A small tracked robot runs on twelve equal wheels inside its tracks, so we buy 12,000 a year.

Each wheel turns on two ball bearings, 16 mm outside and 5 mm wide, on a 5 mm axle. A spacer holds their inner rings 3 mm apart; its 12.8 mm collar should stay roughly centred by the wheel until the axle goes in. The wheel rolls on plastic links. Two rows of guide horns, 5 mm high and 16.3 mm apart at their roots, pass on either side of it and keep the track on.

Normal load is 10 N; on a door sill it reaches 41 N. Neighbouring axles are 36 mm apart. Dust, grit and damp are to be expected, and nobody will oil it. The bearings must not work loose.

Moulded acetal suits this: it rolls on the plastic links without oil, hardly takes up water, and 12,000 a year pay for the mould.

The wheel is 14 mm wide, so it has 2.3 mm of play between the horns, and 0.9 mm chamfers lead them past its edges. The diameter is 21 mm, which leaves 2.5 mm of wall round the bearings.

Moulded seats would vary too much for a press fit. They are cored by two slides and then bored to 15.92 mm, 0.08 mm under the bearing. Each bearing sits 0.5 mm below the face against a 3 mm shoulder, the same width as the spacer. The 13.5 mm bore there centres the spacer's collar.

Over that shoulder the wall would be 3.75 mm thick and would sink as it cools. A groove round the middle, 1.5 mm deep, brings it to 2.25 mm, close to the rest. Because of the groove, the mould parts through the axis.

The model, in build123d:

```python
"""Wheel."""

from build123d import *

WHEEL_D = 21
WHEEL_W = 14
WHEEL_GROOVE = (3, 1.4, 1.5)
BEARING_W = 5
BEARING_SINK = 0.5
WHEEL_SEAT, WHEEL_BORE = 15.92, 13.5


def chamfered(d, length, edge=0.3):
    return [(d / 2 - edge, 0), (d / 2, edge), (d / 2, length - edge), (d / 2 - edge, length)]


def turned(outside, bore):
    with BuildPart() as piece:
        with BuildSketch(Plane.XZ):
            Polygon((bore / 2, outside[0][1]), *outside, (bore / 2, outside[-1][1]), align=None)
        revolve(axis=Axis.Z)
    return piece.part


WHEEL = chamfered(WHEEL_D, WHEEL_W, 0.9)
WHEEL_POCKET = [(WHEEL_SEAT / 2 + 0.4, 0), (WHEEL_SEAT / 2, 0.4), (WHEEL_SEAT / 2, BEARING_SINK + BEARING_W), (WHEEL_BORE / 2, BEARING_SINK + BEARING_W)]

with BuildPart() as wheel:
    add(turned(WHEEL, WHEEL_BORE))
    with BuildSketch(Plane.XZ):
        mouth, floor, depth = WHEEL_GROOVE
        with Locations((WHEEL_D / 2, WHEEL_W / 2)):
            Polygon((0, -mouth / 2), (0, mouth / 2), (-depth, floor / 2), (-depth, -floor / 2), align=None)
        for face, way in ((0, 1), (WHEEL_W, -1)):  # bearing seats with a lead-in
            Polygon(*[(r, face + way * z) for r, z in [(WHEEL_BORE / 2, 0), *WHEEL_POCKET]][::way], align=None)
    revolve(axis=Axis.Z, mode=Mode.SUBTRACT)

result = wheel.part
```
